Hold a small gearmotor flat on a circuit board, without play, in a robot that keeps hitting walls.
- Datum: the board's top face, under the motor's axis, at the motor's front face.
- Motor: 12 wide, 10 high, 24.2 long. Its front 9 mm is an open gearbox with 0.8 mm plates, their corners rounded by 0.6, that start 0, 4.4 and 8.2 behind the face. Gears fill one side. On the other, a pillar stands 3.3 to 5.5 from the centre line; between it and the centre line the top is free.
- Board: 1.6 thick, with 2.2 mm holes 6.25 behind the face and 9.6 to each side.
- Room: 13.5 behind the face, and 13.5 to the side where the battery holder stands.
- Loads: 0.033 N m about the shaft; 2 N upward on the wheel, 11.5 ahead of the face; push and pull along the shaft when the wheel is fitted.
- 800 a year.

The motor's height varies a little, so a rigid saddle would rattle or crack. Here the roof is a leaf spring. Before tightening, the ears stand 0.3 mm off the board. Drawing them down bows the 1.3 mm roof over a pad in its middle. Taken as a beam 12.1 long with free ends and E = 1,500 MPa, it presses with 48EIδ/L³ = 26 N; the real, stiffer ends give more.

The wheel's load asks 2 × 35.7/18 = 4 N at the pad. Against torque, 26 N × 5.4 mm, out to where the plates' corners begin to round, = 140 N mm stands against 33.

That holds for a new clamp only. PA6 that stays bent relaxes, in time to about half: 13 N. Wheel load and torque together ask 4 + 33/5.4 = 10 N, so 3 N are left over. A motor 0.05 mm low costs a sixth of the force: 13 × 5/6 = 11 N, which is just enough. This sets the pad's height at 0.55 mm. Under the same saddle, a pad 0.4 high would start the ears only 0.15 mm off the board and end at 6.5 N, 3.5 N short, and the motor could rock.

PA6 is springy and tough. Moulding gives the small, repeatable gap, and the core draws straight out of the saddle.

A stop 3.4 mm long enters between the first two gearbox plates, on the side away from the gears, and holds the motor along its shaft with 0.1 mm play each way. Hexagonal pockets on the ears keep the M2 nuts from turning.

CAD program (OpenSCAD, mm):

```openscad
// Motor clamp. Its roof is a leaf spring that presses the motor on the board. Origin level with the ears' soles, under the middle of the saddle.

$fn = 96;
eps = 0.01;

SIDES = [1, -1];
DRAFT = 0.6;
ROOT_R = 0.5;
M2_CLEAR = 2.2;
M2_NUT_AF = 4;
M2_NUT_H = 1.6;
BAY_X = 33.5;
MOTOR_W = 12;
MOTOR_H = 10;
GEAR_PLATE_T = 0.8;
GEAR_PLATES = [0, -4.4, -8.2];
CLAMP_L = 11.5;
CLAMP_WALL = 1.3;
CLAMP_EAR_T = 1.6;
CLAMP_BOSS_D = 7;
CLAMP_SCREW_Y = 9.6;
// the screws draw the ears down over this gap, which bows the roof; play beside the motor
CLAMP_GAP = 0.3;
CLAMP_PLAY = 0.1;
// the roof's pad and its stop between the gearbox plates
PAD_W = 2.4;
PAD_H = 0.55;
STOP_W = 3;
STOP_H = 0.8;
SADDLE_W = MOTOR_W + CLAMP_PLAY;
SADDLE_H = MOTOR_H - CLAMP_GAP + PAD_H;
CLAMP_X = BAY_X - 0.5 - CLAMP_L / 2;

inner = SADDLE_W / 2;
lean = SADDLE_H * tan(DRAFT);
top = SADDLE_H + CLAMP_WALL;

// Half width at height z of a drafted shape that is w at its foot
function drafted(w, z) = w - z * tan(DRAFT);

function arc(centre, r, from, to, steps = 24) =
    [for (i = [0:steps]) let (a = from + (to - from) * i / steps) centre + r * [cos(a), sin(a)]];

// Rounded corner between a drafted side and a flat top at height h
function crown(w, h, r) = arc([drafted(w, h - r) - r / cos(DRAFT), h - r], r, DRAFT, 90);

// Closes the right half of a profile with its mirror image
module symmetric(half) {
    polygon(concat(half, [for (i = [len(half) - 1:-1:0]) [-half[i].x, half[i].y]]));
}

// Extrudes a YZ profile along x, centred
module along_x(length) {
    rotate([90, 0, 90]) linear_extrude(length, center = true) children();
}

module arch() {
    w = inner + lean + CLAMP_WALL;
    root_z = CLAMP_EAR_T + ROOT_R;
    root_y = drafted(w, root_z) + ROOT_R / cos(DRAFT);
    intersection() {
        along_x(CLAMP_L + 1)
            symmetric(concat(
                [[root_y, 0]],
                arc([root_y, root_z], ROOT_R, 270, 180 + DRAFT),
                crown(w, top, CLAMP_WALL)
            ));
        // The ends are drafted too
        rotate([90, 0, 0])
            linear_extrude(4 * w, center = true)
                symmetric([for (z = [-1, top + 1]) [drafted(CLAMP_L / 2, z), z]]);
    }
}

module ear_plate() {
    linear_extrude(CLAMP_EAR_T)
        offset(r = 3)
            square([CLAMP_L - 6, 2 * CLAMP_SCREW_Y + CLAMP_BOSS_D - 6], center = true);
}

module saddle() {
    w = inner + lean;
    along_x(2 * CLAMP_L)
        symmetric(concat([[drafted(w, -eps), -eps]], crown(w, SADDLE_H, ROOT_R)));
}

// Block that hangs h below the roof, centred on x and y
module under_roof(x, y, l, w, h) {
    translate([x - l / 2, y - w / 2, SADDLE_H - h]) cube([l, w, h + eps]);
}

module clamp() {
    difference() {
        union() {
            arch();
            ear_plate();
            for (s = SIDES)
                translate([0, s * CLAMP_SCREW_Y, 0])
                    cylinder(r = CLAMP_BOSS_D / 2 - 0.1, h = CLAMP_EAR_T + M2_NUT_H);
        }
        for (s = SIDES)
            translate([0, s * CLAMP_SCREW_Y, 0]) {
                translate([0, 0, -eps]) cylinder(d = M2_CLEAR, h = top);
                // Pockets that keep the nuts from turning
                translate([0, 0, CLAMP_EAR_T])
                    cylinder(r = (M2_NUT_AF / 2 + 0.05) / cos(30), h = M2_NUT_H + eps, $fn = 6);
            }
        saddle();
    }
    // Only a pad in the middle of the roof bears on the motor
    under_roof(0, 0, CLAMP_L - 1, PAD_W, PAD_H);
    // A stop between the front gearbox plates, on the side away from the gear pins, holds the motor along its shaft
    under_roof(BAY_X - CLAMP_X + (GEAR_PLATES[1] - GEAR_PLATE_T) / 2, -STOP_W / 2,
        -GEAR_PLATES[1] - GEAR_PLATE_T - 2 * CLAMP_PLAY, STOP_W, PAD_H + STOP_H);
}

clamp();
```
